Two screw clamps on a stand need a loose piece between the screw's end and the tube, and one design should serve both.

Measure from the tube's axis along the screw. One clamp holds a 16 mm tube, the other a 12 mm tube. In both, the piece moves between parallel steel walls 16.6 mm apart and 17 mm high, open above and below. An M8 nut, 14 mm across flats and centred on the walls' height, has its near face 13.5 mm from the axis in the first clamp and 16 mm in the second. The first clamp's end wall is 20 mm from the axis.

The screw pushes with up to 1,250 N. The tube mustn't shift sideways, and the piece must stay in place with the screw out, as long as the tube is there. That makes 20,000 a year.

A 120° vee seats either tube on two lines, so one piece does both jobs; the 12 mm tube just lies 2.3 mm deeper. The shape has hooks on two sides and a hollow, yet comes out of a simple two-part die, so I cast it in zinc and only tumble it.

The body is 16.2 mm wide, with 0.2 mm of play at each wall. A 2 mm head, 20.5 mm wide, rests on top of the walls, and a 2 mm ear at the bottom reaches 8 mm back under the nut. With the tube in front, the piece can neither drop nor lift out.

The back is 12.5 mm from the larger tube's axis, 1 mm short of the nut. Behind the vee's rounded root 3.9 mm of metal is left. Under 1,250 N the tube both bends and spreads the vee, and that metal sees about 75 MPa.

The model, in FreeCAD:

```python
"""Bearing plate. Its head rests on the clamp's walls and its ear reaches under the nut, so that it stays in while the tube is there."""

import FreeCAD as App
import Part
from FreeCAD import Vector
from math import radians, sin, sqrt, tan

DIE_DRAFT = 1
CAST_R = 0.4
LOWER_D = 16
COLLAR_H = 17
COLLAR_W = 16.6
PAD_FRONT, PAD_BACK, PAD_PLAY = 6, 12.5, 0.2  # front and back from the 16 mm tube's axis
PAD_VEE, PAD_ROOT_R = 120, 4
PAD_HEAD_W, PAD_EAR, PAD_EAR_T = 20.5, 8, 2
PAD_W, PAD_H = COLLAR_W - 2 * PAD_PLAY, COLLAR_H + 2 * (PAD_PLAY + PAD_EAR_T)


def sind(angle):
    return sin(radians(angle))


def tand(angle):
    return tan(radians(angle))


def edge_at(shape, point):
    """The edge whose middle is nearest to the point."""
    return min(shape.Edges, key=lambda edge: edge.CenterOfMass.distanceToPoint(point))


def vee():
    """The hollow of the bearing plate, whose flanks touch either tube."""
    apex = LOWER_D / 2 / sind(PAD_VEE / 2)
    half_w = apex * tand(PAD_VEE / 2)
    outline = Part.makePolygon([
        Vector(0, -half_w, -PAD_H),
        Vector(apex, 0, -PAD_H),
        Vector(0, half_w, -PAD_H),
        Vector(0, -half_w, -PAD_H),
    ])
    prism = Part.Face(outline).extrude(Vector(0, 0, 2 * PAD_H))
    return prism.makeFillet(PAD_ROOT_R, [edge_at(prism, Vector(apex, 0, 0))])


def section(x, inset):
    """The rounded T of the plate at x, drawn in by the inset."""
    w = PAD_W / 2 - inset
    head_w = PAD_HEAD_W / 2 - inset
    top = PAD_H / 2 - inset
    ledge = PAD_H / 2 - PAD_EAR_T + inset
    outer_r, inner_r = CAST_R - inset, CAST_R + inset
    corners = [
        (Vector(x, -w, -top), outer_r),
        (Vector(x, w, -top), outer_r),
        (Vector(x, w, ledge), inner_r),
        (Vector(x, head_w, ledge), outer_r),
        (Vector(x, head_w, top), outer_r),
        (Vector(x, -head_w, top), outer_r),
        (Vector(x, -head_w, ledge), outer_r),
        (Vector(x, -w, ledge), inner_r),
    ]

    arcs = []
    for i, (corner, r) in enumerate(corners):
        before = (corners[i - 1][0] - corner).normalize()
        after = (corners[(i + 1) % len(corners)][0] - corner).normalize()
        middle = corner + (before + after) * (r * (1 - 1 / sqrt(2)))
        arcs.append((corner + before * r, middle, corner + after * r))

    edges = []
    for i, (start, middle, end) in enumerate(arcs):
        edges.append(Part.Arc(start, middle, end).toShape())
        edges.append(Part.LineSegment(end, arcs[(i + 1) % len(arcs)][0]).toShape())
    return Part.Wire(edges)


end_x = PAD_BACK + PAD_EAR
ear_z = PAD_EAR_T - PAD_H / 2

above_ear = Part.Face(Part.makePolygon([
    Vector(PAD_BACK, -PAD_HEAD_W, ear_z),
    Vector(end_x, -PAD_HEAD_W, ear_z - PAD_EAR * tand(DIE_DRAFT)),
    Vector(end_x, -PAD_HEAD_W, ear_z + PAD_H),
    Vector(PAD_BACK, -PAD_HEAD_W, ear_z + PAD_H),
    Vector(PAD_BACK, -PAD_HEAD_W, ear_z),
])).extrude(Vector(0, 2 * PAD_HEAD_W, 0))

plate = Part.makeLoft(
    [section(PAD_FRONT, 0), section(end_x, (end_x - PAD_FRONT) * tand(DIE_DRAFT))],
    True,
    True,
)
plate = plate.cut(above_ear)
plate = plate.makeFillet(CAST_R, [edge_at(plate, Vector(PAD_BACK, 0, ear_z))])
plate = plate.cut(vee())

result = plate
Part.show(result)
```
